One of a facing pair, this part holds the right end of a paper towel roll under a wall-mounted kitchen dispenser and adjusts to rolls 220 to 280 mm wide, up to 138 mm across, with cores of 38 to 46 mm bore. It rides on a track whose middle is 21 mm from the wall: below the case's underside, a head 19 mm wide lies 2 to 3.6 mm down, hung from 15 mm wide gussets, and under it an 11 mm wide rack has teeth 1.2 mm deep at 5 mm pitch, with steep faces toward the product's middle. Stops let the arm's outer face travel from 111 to 176 mm from that middle; it bears 20 N down or forward and 5 N sideways at the roll, must lock and release by one finger, and is needed 100,000 times a year.

A 138 mm roll needs its axis at least 69 mm from the wall. I set it 70 mm out and 85 mm down, on a hub 30 mm across and 22 mm long that enters every core. With the pair fully apart, the hub tips stand 300 mm apart, so a 280 mm roll goes in.

The arm is one ABS moulding, with slides for the channel and trigger. Its 56 mm shoe hooks over the head with 0.15 mm of play above and below. A forward 20 N at 82 mm loads the hooks with about 90 N, or 15 MPa at the 1.6 mm root if the 16 mm long outer hook takes it all.

A tongue in the shoe's floor carries the locking tooth, steep on its outer side to hold against spreading. It is 2.3 mm thick, with the tooth 20 mm from its root; dropping 1.2 mm strains it 1.0 %. A ribbed trigger bends it down.

The leg is 28 mm wide and at least 4 mm thick. Its round end, 50 mm across, brakes the roll.

The part in FreeCAD (millimetres):

```python
"""Right arm. Origin: on its outer face, at the case's underside, in the middle of the track."""

import FreeCAD as App
import Part
from FreeCAD import Vector
from math import asin, atan2, cos, pi, radians, sin, sqrt, tan

WALL = 2.2
DRAFT = 0.5
SLOPE = tan(radians(DRAFT))
TRACK_W = 19
TRACK_TOP = -2
TRACK_BOTTOM = -3.6
TOOTH_H = 1.2
RACK_W = 11
RACK_BOTTOM = TRACK_BOTTOM - TOOTH_H
FIT = 0.25
ARM_W, ARM_T, SHOE_L, SHOE_BOTTOM = 28, 5, 56, -7.3
ARM_WALL, ARM_RIB_T, ARM_RIB_KNEE = 4, 2.4, -55
HUB, DISC_R, DISC_CROWN, THROAT_R, KNEE_R, SHIN_ANGLE = (-49, -85), 25, 0.6, 22, 35, 42
HUB_D, HUB_L = 30, 22  # for towel cores of 38 to 46 bore
HOOK_L, HOOK_GAP, HOOK_Z = (12, 16), 15.5, TRACK_TOP + 0.15  # inner and outer hooks over the track
CHANNEL_W, CHANNEL_FLOOR, LANE_W, LANE_FLOOR = TRACK_W + 2 * FIT, TRACK_BOTTOM - 0.15, RACK_W + 2 * FIT, RACK_BOTTOM - 0.2
PAWL_W = 9.5
PAWL_ROOT = -25
PAWL_TOOTH = -45
PAWL_TIP = -50.5
TIE_W = 2  # a bar beyond the pawl ties the shoe's sides
TRIGGER_L, TRIGGER_W, TRIGGER_T, TRIGGER_ANGLE, TRIGGER_RIBS, TRIGGER_PITCH = 9, 8, 2, 58, 6, 1.2
TRIGGER_ROOT = App.Placement(
    Vector(PAWL_TIP + 2.5, 0, SHOE_BOTTOM + 1.3),
    App.Rotation(Vector(0, -1, 0), 180 + TRIGGER_ANGLE),
)


def band(z, x0, x1, y0, y1):
    """A rectangle between two pairs of sizes."""
    return Part.makePolygon([
        Vector(x0, y0, z), Vector(x1, y0, z), Vector(x1, y1, z), Vector(x0, y1, z), Vector(x0, y0, z),
    ])


def face(corners):
    """A flat face between corners."""
    return Part.Face(Part.makePolygon(corners + corners[:1]))


def prism(points, half):
    """A profile in XZ, extruded to both sides."""
    return face([Vector(x, -half, z) for x, z in points]).extrude(Vector(0, 2 * half, 0))


def arc(x, centre, r, start, end):
    """An arc across X, from one angle to another."""
    return Part.Arc(*[
        Vector(x, centre[0] + r * cos(a), centre[1] + r * sin(a)) for a in (start, (start + end) / 2, end)
    ])


def leg_outline(x, inset=0):
    gap = -HUB[0] - ARM_W / 2 - THROAT_R
    over, shin = asin(gap / (THROAT_R + DISC_R)), radians(SHIN_ANGLE)
    half, disc_r, knee_r = ARM_W / 2 - inset, DISC_R - inset, KNEE_R - inset
    throat_y, throat_z = -ARM_W / 2 - THROAT_R, HUB[1] + sqrt((THROAT_R + DISC_R) ** 2 - gap**2)
    heel = (HUB[0] + disc_r * sin(shin), HUB[1] - disc_r * cos(shin))
    knee_z = heel[1] + (half - heel[0]) * tan(shin)
    knee_z += knee_r * tan((pi / 2 - shin) / 2)  # from the corner to the end of its arc
    throat = arc(x, (throat_y, throat_z), THROAT_R + inset, 0, -pi / 2 - over)
    disc = arc(x, HUB, disc_r, pi / 2 - over, 3 * pi / 2 + shin)
    knee = arc(x, (half - knee_r, knee_z), knee_r, shin - pi / 2, 0)
    left, right = Vector(x, -half, -FIT - inset), Vector(x, half, -FIT - inset)
    curves = [
        Part.LineSegment(left, throat.StartPoint),
        throat,
        disc,
        Part.LineSegment(disc.EndPoint, knee.StartPoint),
        knee,
        Part.LineSegment(knee.EndPoint, right),
        Part.LineSegment(right, left),
    ]
    return Part.Wire([c.toShape() for c in curves])


def hook_room(x, grow=0):
    """The track's room under a hook, with round upper corners."""
    half, floor, top, r = CHANNEL_W / 2 + grow, CHANNEL_FLOOR - grow, HOOK_Z + grow, 0.4 + grow
    right = arc(x, (half - r, top - r), r, 0, pi / 2)
    left = arc(x, (r - half, top - r), r, pi / 2, pi)
    floor_left, floor_right = Vector(x, -half, floor), Vector(x, half, floor)
    curves = [
        Part.LineSegment(floor_left, floor_right),
        Part.LineSegment(floor_right, right.StartPoint),
        right,
        Part.LineSegment(right.EndPoint, left.StartPoint),
        left,
        Part.LineSegment(left.EndPoint, floor_left),
    ]
    return Part.Wire([c.toShape() for c in curves])


def pawl_slit():
    """The slit round three sides of the pawl."""
    end, side, pawl = TIE_W - SHOE_L, LANE_W / 2, PAWL_W / 2
    points = [
        (PAWL_ROOT, -side), (PAWL_ROOT, -pawl), (PAWL_TIP, -pawl), (PAWL_TIP, pawl),
        (PAWL_ROOT, pawl), (PAWL_ROOT, side), (end, side), (end, -side),
    ]
    slit = face([Vector(x, y, SHOE_BOTTOM) for x, y in points]).extrude(Vector(0, 0, LANE_FLOOR - SHOE_BOTTOM))
    return slit.makeFillet(0.45, [e for e in slit.Edges if e.BoundBox.ZLength > 1])


# leg, its inner side drafted from the shoe down
arm = Part.makeLoft([leg_outline(-ARM_T), leg_outline(0, ARM_T * SLOPE)], True)
drop = 4 * ARM_W
leg_inside = prism([
    (-ARM_T, SHOE_BOTTOM),
    (-ARM_T + drop * SLOPE, SHOE_BOTTOM - drop),
    (-2 * ARM_T, SHOE_BOTTOM - drop),
    (-2 * ARM_T, SHOE_BOTTOM),
], drop)
arm = arm.cut(leg_inside)
outer = max(arm.Faces, key=lambda f: f.CenterOfMass.x)
rim = sorted(outer.Edges, key=lambda e: e.CenterOfMass.z)[:-1]  # all but the top edge
arm = arm.makeFillet(0.8, rim)

# hollow inner side with a rib
depth = ARM_T - ARM_WALL
turn = atan2(-HUB[0], ARM_RIB_KNEE - HUB[1])
bend_r = KNEE_R - ARM_W / 2
bend = bend_r * tan(turn / 2)
rib_knee = arc(-ARM_T, (-bend_r, ARM_RIB_KNEE + bend), bend_r, 0, -turn)
rib_path = Part.Wire([
    Part.LineSegment(Vector(-ARM_T, 0, 0), rib_knee.StartPoint).toShape(),
    rib_knee.toShape(),
    Part.LineSegment(rib_knee.EndPoint, Vector(-ARM_T, *HUB)).toShape(),
])
rib = rib_path.makePipeShell(
    [band(0, -1.5 * ARM_T, -0.5 * ARM_T, -ARM_RIB_T / 2, ARM_RIB_T / 2)], True, False
)
hollow = Part.Face(leg_outline(-ARM_T, ARM_WALL)).extrude(Vector(depth, 0, 0))
hollow = hollow.cut(Part.makeBox(depth, 2 * ARM_W, -SHOE_BOTTOM, Vector(-ARM_T, -ARM_W, SHOE_BOTTOM)))
hollow = hollow.cut(Part.makeBox(
    depth, TRIGGER_W, TRIGGER_L - SHOE_BOTTOM, Vector(-ARM_T, -TRIGGER_W / 2, SHOE_BOTTOM - TRIGGER_L)
))  # land behind the trigger
hollow = hollow.cut(rib)
hollow = hollow.fuse(Part.makeCylinder(HUB_D / 2 - 1, depth, Vector(-ARM_T, *HUB), Vector(1, 0, 0)))
arm = arm.cut(hollow)

# hub
r, lean = HUB_D / 2, 2 * HUB_L * SLOPE
hub_points = [(0, r), (1 - HUB_L, r - lean), (-HUB_L, r - lean - 0.6), (-HUB_L, r - WALL + lean), (0, r - WALL)]
hub = face([Vector(x - ARM_WALL, HUB[0] + y, HUB[1]) for x, y in hub_points]).revolve(
    Vector(0, *HUB), Vector(1, 0, 0), 360
)
arm = arm.fuse(hub)

# crown of the round end
crown_r = DISC_R - 2
ball_r = (crown_r**2 + DISC_CROWN**2) / (2 * DISC_CROWN)
middle = asin(crown_r / ball_r) / 2
centre = Vector(0, *HUB)
peak = centre + Vector(DISC_CROWN, 0, 0)
flank = centre + Vector(DISC_CROWN - ball_r * (1 - cos(middle)), ball_r * sin(middle), 0)
foot = centre + Vector(0, crown_r, 0)
crown = Part.Face(Part.Wire([
    Part.LineSegment(centre, peak).toShape(),
    Part.Arc(peak, flank, foot).toShape(),
    Part.LineSegment(foot, centre).toShape(),
])).revolve(centre, Vector(1, 0, 0), 360)
arm = arm.fuse(crown)

# shoe
narrow = (SHOE_L - ARM_T) * SLOPE
shoe = prism([
    (-ARM_T, SHOE_BOTTOM), (-SHOE_L, SHOE_BOTTOM + narrow), (-SHOE_L, -FIT), (-ARM_T, -FIT),
], ARM_W)
shoe_plan = face([
    Vector(-ARM_T, -ARM_W / 2, SHOE_BOTTOM - 1),
    Vector(-ARM_T, ARM_W / 2, SHOE_BOTTOM - 1),
    Vector(-SHOE_L, ARM_W / 2 - narrow, SHOE_BOTTOM - 1),
    Vector(-SHOE_L, narrow - ARM_W / 2, SHOE_BOTTOM - 1),
]).extrude(Vector(0, 0, 2 - SHOE_BOTTOM))
arm = arm.fuse(shoe.common(shoe_plan))

# channel, open upward between the hooks
grow = -CHANNEL_FLOOR * SLOPE
for x0, x1, half in (
    (-SHOE_L - 1, 1, HOOK_GAP / 2),
    (HOOK_L[0] - SHOE_L, -HOOK_L[1], CHANNEL_W / 2),
):
    floor = band(CHANNEL_FLOOR, x0, x1, -half, half)
    channel = Part.makeLoft([floor, band(0, x0 - grow, x1 + grow, -half - grow, half + grow)], True)
    arm = arm.cut(channel)
room_l = max(HOOK_L) + 1
for x, way in ((-HOOK_L[1] - 0.5, 1), (HOOK_L[0] + 0.5 - SHOE_L, -1)):
    room = Part.makeLoft([hook_room(x), hook_room(x + way * room_l, room_l * SLOPE)], True)
    arm = arm.cut(room)

# lane for the rack
lane = Part.makeBox(SHOE_L + 2, LANE_W, -LANE_FLOOR, Vector(-SHOE_L - 1, -LANE_W / 2, LANE_FLOOR))
arm = arm.cut(lane).cut(pawl_slit())

# the pawl's tooth
tooth = prism([(0, -2 * FIT), (0, TOOTH_H), (-1.5, TOOTH_H), (-4.2, -2 * FIT)], PAWL_W / 2)
tooth.translate(Vector(PAWL_TOOTH - 0.1, 0, RACK_BOTTOM))
arm = arm.fuse(tooth)

# ribbed trigger
grip = []
for i in range(TRIGGER_RIBS):
    u, v = TRIGGER_L - 1 - i * TRIGGER_PITCH, -TRIGGER_T / 2
    grip += [(u + 0.45, v), (u, v - 0.25), (u - 0.45, v)]
trigger = prism([
    (0, -TRIGGER_T / 2), (0, TRIGGER_T / 2), (TRIGGER_L, TRIGGER_T / 2), (TRIGGER_L, -TRIGGER_T / 2), *grip,
], PAWL_W / 2)
trigger.Placement = TRIGGER_ROOT
top, bottom = TRIGGER_W / 2, TRIGGER_W / 2 - 12 / tan(radians(89))
trigger_sides = face([
    Vector(0, y, SHOE_BOTTOM - 4 + z) for y, z in [(-top, 6), (-bottom, -6), (bottom, -6), (top, 6)]
]).extrude(Vector(-2 * SHOE_L, 0, 0))
arm = arm.fuse(trigger.common(trigger_sides))

result = arm.removeSplitter()
Part.show(result)
```
